A pool-cleaning robot runs on one closed track per side. The track grips wet tile or liner and carries the drive from the front wheel to the rear one.

- Wheels: 38 teeth on a 64.4 mm pitch radius and 19 on 32.2 mm. The axles are fixed 336.5 mm apart, with no adjuster.
- Measured outward from the body's side: wheel teeth from 3 to 24 mm, a guide groove from 24 to 32 mm, then a flange. A fixed cover fills the loop from 35.5 mm, 2.2 mm inside the pitch line.
- Wheel teeth: tips 0.4 mm inside the pitch circle, 4.55 mm deep, 3.4 mm thick at the tip and 4.2 at the root. The groove's floor is 8.2 mm inside the pitch circle.
- The ground lies 70 mm below the front axle.
- Outer edge at most 45 mm from the body.
- Pull: 130 N at peak.
- Chlorinated water, grit, sun.
- 120,000 a year.

With no adjuster, the track must make its own tension. I mould it as an endless TPU loop, 970 mm round the pitch line where the wheels need 980. Stretched on by 1 %, it should pull about 30 N, still to be tested.

The wheels' pitch is 10.65 mm, which gives 92 teeth. They are 4.3 mm high and slimmer than the wheels' gaps. From 24.6 to 31.4 mm out, each rises another 3.2 mm and runs in the groove with about 0.4 to 0.8 mm on each side, so the track can't walk off. The teeth end there, clear of the flange and the cover.

The belt is 38 mm wide and 3.4 mm thick. At 130 N it sees 130 / 129 mm² = 1 MPa. Outside, 46 tapered ribs, one to every second tooth, stand 2.6 mm high and reach the ground line once the loop is stretched.

The model, in build123d:

```python
"""Track. Endless loop, toothed inside and ribbed outside. The teeth rise at their outer end, and run there in the wheels' grooves."""

import math
from build123d import *

WHEELBASE = 335
FRONT_Z = 70
FRONT_TEETH, REAR_TEETH, TRACK_TEETH, PITCH_R = 38, 19, 92, 64.4
REAR_PITCH_R = PITCH_R * REAR_TEETH / FRONT_TEETH
REAR_Z = FRONT_Z - PITCH_R + REAR_PITCH_R
SPAN = math.hypot(WHEELBASE, FRONT_Z - REAR_Z)
TILT = math.degrees(math.atan2(REAR_Z - FRONT_Z, WHEELBASE))
TRACK_FROM, TRACK_W, BELT_IN, BELT_OUT, RIB_H, TOOTH_H, GUIDE_H, GROOVE_FROM = 3, 38, -0.4, 3, 2.6, 4.3, 3.2, 24
TRACK_STRETCH = 1.5  # the loop is drawn as moulded, so far inside where its wheels hold it: 1 % short, for 30 N of tension; stretched, its ribs reach the ground, 70 mm below the front axle
FLANGE_AT = 32


def tan(angle):
    return math.tan(math.radians(angle))


def polar(r, angle, about=(0, 0)):
    return about[0] + r * math.cos(math.radians(angle)), about[1] + r * math.sin(math.radians(angle))


def outline(corners, grow=0.0, z=0.0):
    """A closed outline through corners (x, y) or (x, y, radius), grown outward."""
    spots = [Vector(c[0], c[1], z) for c in corners]
    hand = math.copysign(1, sum(a.X * b.Y - a.Y * b.X for a, b in zip(spots, spots[1:] + spots[:1])))
    turns = []
    for k, p in enumerate(spots):
        u, v = (p - spots[k - 1]).normalized(), (spots[(k + 1) % len(spots)] - p).normalized()
        p = p + Vector(u.Y + v.Y, -u.X - v.X) * (hand * grow / (1 + u.dot(v)))
        if len(corners[k]) > 2 and corners[k][2]:
            r = max(corners[k][2] + grow * hand * math.copysign(1, u.cross(v).Z), 0.2)
            half = math.acos(u.dot(v)) / 2
            turns.append((p - u * r * math.tan(half), p + (v - u).normalized() * r * (1 / math.cos(half) - 1), p + v * r * math.tan(half)))
        else:
            turns.append((p,))
    edges = []
    for turn, after, a, b in zip(turns, turns[1:] + turns[:1], spots, spots[1:] + spots[:1]):
        assert (after[0] - turn[-1]).dot(b - a) > 0, f"no room for the radii between {a} and {b}"
        edges += [Edge.make_three_point_arc(*turn)] if len(turn) > 1 else []
        edges.append(Edge.make_line(turn[-1], after[0]))
    return Wire(edges)


def oblong(w, h, r=0, at=(0, 0)):
    return [(at[0] + sx * w / 2, at[1] + sy * h / 2, r) for sx, sy in ((-1, -1), (1, -1), (1, 1), (-1, 1))]


def prism(corners, z0, z1, draft=0.0, grow=0.0, on=Plane.XY):
    """An outline drawn at z0 and run to z1, narrowing by the draft."""
    if not draft:
        return Solid.extrude(on * Face(outline(corners, grow, z0)), on.z_dir * (z1 - z0))
    return Solid.make_loft([on * outline(corners, grow, z0), on * outline(corners, grow - abs(z1 - z0) * tan(draft), z1)], ruled=True)


def across(corners, half=250, grow=0.0):
    """An outline (y, z) run along x, by half to each side."""
    return prism(corners, -half, half, grow=grow, on=Plane.YZ)


def teardrop(out, z):
    """The outline that lies out beyond the track's pitch line; y runs from the front axle to the rear one."""
    front, rear = (lambda a: Vector(*polar(PITCH_R + out, a), z)), (lambda a: Vector(*polar(REAR_PITCH_R + out, a, (0, SPAN)), z))
    return Wire([Edge.make_line(front(-TILT), rear(-TILT)), Edge.make_three_point_arc(rear(-TILT), rear(90), rear(180 + TILT)),
                 Edge.make_line(rear(180 + TILT), front(180 + TILT)), Edge.make_three_point_arc(front(180 + TILT), front(270), front(-TILT))])


def along_track(share):
    """A place on the pitch line of the track as moulded, with y pointing out of the loop."""
    big, small = PITCH_R - TRACK_STRETCH, REAR_PITCH_R - TRACK_STRETCH
    front, rear = big * math.radians(90 - TILT), small * math.radians(90 + TILT)
    run = min(share, 1 - share) * 2 * (front + WHEELBASE + rear)
    if run < front:
        angle = math.degrees(run / big) - 90
        x, y = polar(big, angle)
    elif run < front + WHEELBASE:
        angle = -TILT
        x, y = polar(run - front, 90 + angle, polar(big, angle))
    else:
        angle = math.degrees((run - front - WHEELBASE) / small) - TILT
        x, y = polar(small, angle, (0, SPAN))
    return Pos(x, y) * Rot(0, 0, angle - 90) if share <= 0.5 else Pos(-x, y) * Rot(0, 0, 90 - angle)


end, tip, guide_from, guide_to = TRACK_FROM + TRACK_W, BELT_IN - TOOTH_H, GROOVE_FROM + 0.6, FLANGE_AT - 0.6
with BuildPart() as track:
    extrude(Face(teardrop(BELT_OUT - TRACK_STRETCH, TRACK_FROM), [teardrop(BELT_IN - TRACK_STRETCH, TRACK_FROM)]), TRACK_W, dir=(0, 0, 1))
    side = [(1, TRACK_FROM), (tip, TRACK_FROM), (tip, guide_from), (tip - GUIDE_H, guide_from + 0.6), (tip - GUIDE_H, guide_to - 0.6), (BELT_IN, guide_to), (1, guide_to)]
    tooth = prism([(-2.3, 0.5), (-1, tip - GUIDE_H), (1, tip - GUIDE_H), (2.3, 0.5)], TRACK_FROM, guide_to) & across(side, 3)
    add([along_track(k / TRACK_TEETH) * tooth for k in range(TRACK_TEETH)])
    tread = Plane(origin=(0, 0, (TRACK_FROM + end) / 2), x_dir=(1, 0, 0), z_dir=(0, 1, 0))
    rib = Solid.make_loft([tread * outline(oblong(8, TRACK_W - 0.6), z=BELT_OUT - 0.6), tread * outline(oblong(2.4, TRACK_W - 6), z=BELT_OUT + RIB_H)], ruled=True)
    add([along_track(2 * k / TRACK_TEETH) * rib for k in range(TRACK_TEETH // 2)])

result = track.part
```
